In a 400 V switchboard, the neutral busbar at the top must be joined to the earth bar at the bottom, where the outgoing cables' neutrals end. The busbar's M12 bolt is 1,700 mm above the earth bar's top face, and the busbar's front face lies 95 mm behind the M10 bolt on the earth bar's centreline; a live busbar runs 90 mm in front of that face. Up to 722 A flows steadily and 16 kA in a fault; the shop's tinning bath takes 1,500 mm, and 200 are needed a year.

Flat copper bar, 40 x 10 mm, makes the joint in one piece with a single bend. A link in two halves would fit the tinning bath, but would add a bolted joint to the path that earths the whole network. I leave it whole and bare, and accept that its contact faces must be cleaned before they are bolted.

The section carries 722/400 = 1.8 A/mm². At the 13.5 mm hole for the M12 bolt 265 mm² remain: 2.7 A/mm² in service, and 60 in a 16 kA fault.

The foot lies on the earth bar, with an 11 mm hole for its M10 bolt. The bar then runs back and turns up with an inside radius of 12 mm. Its upright leg lies against the busbar's front face, which leaves 80 mm to the live busbar in front.

CAD program (OpenSCAD, mm):

```openscad
// Neutral link. The origin is on the floor at the switchboard's front, with y to the back and z up:
// the earth bar's bolt is at y = 355, and the bar's top face at z = 150.

$fn = 96;

CLEAR_10 = 11;
CLEAR_12 = 13.5;
LV_D = 600;
BAR_T = 10;
BEND_R = BAR_T + 2;  // inside radius
FEED_W = 40;
BUS_Y = LV_D / 2 + 1.5 * 100;  // last of four bars, 100 apart
BUS_Z = 1850;
PEN_Y = 355;
PEN_Z = 140;
eps = 0.1;

function arc(centre, r, from, to, steps = $fn / 4) =
    [for (k = [0 : steps])
        let (a = from + (to - from) * k / steps)
        centre + r * [cos(a), sin(a)]];

// Side view of the bent bar: y across, z up.
module profile() {
    start = PEN_Y - FEED_W / 2;
    bottom = PEN_Z + BAR_T;
    top = BUS_Z + FEED_W / 2;
    outer_r = BEND_R + BAR_T;
    centre = [BUS_Y - outer_r, bottom + outer_r];

    polygon(concat(
        [[start, bottom]],
        arc(centre, outer_r, -90, 0),
        [[BUS_Y, top], [BUS_Y - BAR_T, top]],
        arc(centre, BEND_R, 0, -90),
        [[start, bottom + BAR_T]]
    ));
}

difference() {
    rotate([90, 0, 90])
        linear_extrude(FEED_W, center = true)
            profile();

    // busbar bolt
    translate([0, 0, BUS_Z])
        rotate([-90, 0, 0])
            cylinder(d = CLEAR_12, h = LV_D);

    // earth bar's bolt
    translate([0, PEN_Y, PEN_Z])
        cylinder(d = CLEAR_10, h = 2 * BAR_T + eps);
}
```
